Two bulkheads cross a sealed vehicle's hull and carry a tray of electronics, about 5 kg, between them; the rear one also holds down the batteries. Heights are from the bulkhead's underside and distances from its plain face: the side plates are 364 mm apart, with M6 threads 40 and 100 up and 26 in, and the deck is 125 up. Rubber mounts with M4 studs stand at the middle and 120 to each side, a battery keeper hangs from M4 screws 78.5 to each side, all 26 in, and cables pass 86 up, at the middle and 95 to each side, through grommets for 40 mm holes; it shakes with the tracks, and 80 are built a year.

One sheet does it all: a web 121 mm high with three flanges 40 deep, one underneath for the tray's mounts and one at each side for the hull. It is lasered flat and folded three times. Sheet of 5052-H32 takes the 6 mm inside radius, at which 6061-T6 would be likely to crack.

The sheet is 4.76 mm thick, so the M4 studs and screws find more than one diameter of thread without nuts. Five such holes serve mounts and keeper, and both bulkheads are alike.

Folding is less exact than the hull. The bulkhead is 362.5 mm wide, 0.76 short on each side, and shims fill the gap so that the screws don't pull the side plates in. The side holes are 7.5 mm for M6, for the same reason. The side flanges start 17 mm up, clear of the lower bend.

CAD program (FreeCAD, mm):

```python
"""Bulkhead. The web lies on y = 0; its flanges point along +y, to the side plates and under the tray."""

import math

import FreeCAD as App
import Part
from FreeCAD import Vector

SIDES = (-1, 1)
UP = Vector(0, 0, 1)
FORE = Vector(0, -1, 0)
SHEET = 4.76
SHEET_R = 6  # inside bend radius
GROMMET_HOLE = 40
HULL_X = 207
WALL = 25
INNER_X = HULL_X - WALL
BULKHEAD_H = 121
BULKHEAD_FLANGE = 40
BULKHEAD_SCREWS = (40, 100)
BULKHEAD_HOLE = 26
SHIM_T = 0.76
BULKHEAD_X = INNER_X - SHIM_T
MOUNT_XS = (-120, 0, 120)
BULKHEAD_WAYS = (-95, 0, 95)
BULKHEAD_WAY_Z = 86
BATTERY_X = 78.5


def on_top(points, z):
    return [(Vector(x, y, z), UP) for x, y in points]


def drilled(places, d, depth):
    """Drill bodies; each place is a point and the direction out of the work."""
    return [Part.makeCylinder(d / 2, depth, point, -out) for point, out in places]


def bent_angle(t, r, foot, rise, heel, u, v):
    """Section of a square angle with a round heel: the foot along +u, the upright along +v."""
    def p(a, b):
        return heel + u * a + v * b

    bend = r + t
    inner = bend - r * math.sqrt(0.5)
    outer = bend - bend * math.sqrt(0.5)
    return Part.Face(Part.Wire([
        Part.makePolygon([p(bend, 0), p(foot, 0), p(foot, t), p(bend, t)]),
        Part.Arc(p(bend, t), p(inner, inner), p(t, bend)).toShape(),
        Part.makePolygon([p(t, bend), p(t, rise), p(0, rise), p(0, bend)]),
        Part.Arc(p(0, bend), p(outer, outer), p(bend, 0)).toShape(),
    ]))


BEND_OUT = SHEET + SHEET_R


def bulkhead_ways():
    return [(Vector(x, 0, BULKHEAD_WAY_Z), FORE) for x in BULKHEAD_WAYS]


shelf = BULKHEAD_X - BEND_OUT - 4
section = bent_angle(SHEET, SHEET_R, BULKHEAD_FLANGE, BULKHEAD_H,
                     Vector(-shelf, 0, 0), Vector(0, 1, 0), UP)
bulkhead = section.extrude(Vector(2 * shelf, 0, 0))

corners = []
for s in SIDES:
    corner = bent_angle(SHEET, SHEET_R, BULKHEAD_X - shelf + 1, BULKHEAD_FLANGE,
                        Vector(s * BULKHEAD_X, 0, BEND_OUT + 6), Vector(-s, 0, 0), Vector(0, 1, 0))
    corners.append(corner.extrude(UP * (BULKHEAD_H - BEND_OUT - 6)))
bulkhead = bulkhead.multiFuse(corners).removeSplitter()

holes = drilled(bulkhead_ways(), GROMMET_HOLE, SHEET)
holes += drilled([(Vector(s * BULKHEAD_X, BULKHEAD_HOLE, z), Vector(s, 0, 0)) for s in SIDES for z in BULKHEAD_SCREWS], 7.5, SHEET)
holes += drilled(on_top([(x, BULKHEAD_HOLE) for x in (*MOUNT_XS, -BATTERY_X, BATTERY_X)], SHEET), 4, SHEET)

result = bulkhead.cut(holes).removeSplitter()
Part.show(result)
```
